The floor of a shifting platform is a steel plate 20 mm thick and 1,940 mm wide. Racks lie along it midway between upright beams that stand 830 mm apart. A gear on the rack presses it down, and the floor must not give way under it. Design the stiffener that goes across the plate's underside.

- Load: 11 kN, midway between two beams.
- Depths count from the floor's underside. Fixed parts of the frame pass below at 70 mm, so stay within 65 mm.
- Lengthwise there are 35 mm free at each place, between neighbouring parts.
- There are four places along the floor. At the first and the last, the stiffener's middle is 15 mm from the floor's end.
- The plate is weldable, and it is painted after welding.
- Hands may reach the ends.
- Eight a year.

What counts is depth, and only 65 mm is free. I use flat bar of S355, 45 × 20 mm on edge, welded to the floor. It leaves 25 mm to the parts that pass below.

Together with a 200 mm strip of the floor, the bar forms a T. Its second moment of area is 1.06 million mm⁴, against 0.13 million for the strip alone, so the floor is eight times as stiff there. The 11 kN over 830 mm gives 2.3 kN m, and the lower edge of the rib sees about 105 MPa. At the floor's ends only 115 mm of strip goes with the bar. That leaves 0.91 million mm⁴ and about 115 MPa, which S355 bears easily too.

A hollow section would be no stiffer in that depth without being much wider, and would have to be closed at its ends. The flat bar only needs two saw cuts. At 1,900 mm it stops 20 mm short of each edge of the floor. The edges of the sawn ends are broken by 0.5 mm.

The part in CadQuery (millimetres):

```python
"""Floor rib, centred on the origin. x runs across the floor, and the top face, at z = 22.5, lies against the floor's underside."""

import cadquery as cq

PLATE = 20
EDGE_BREAK = 0.5  # ground at 45 degrees on sawn ends
RIB_H, RIB_L = 45, 1900

result = (
    cq.Workplane("XY")
    .box(RIB_L, PLATE, RIB_H)
    .faces("<X or >X")
    .edges()
    .chamfer(EDGE_BREAK)
)
```
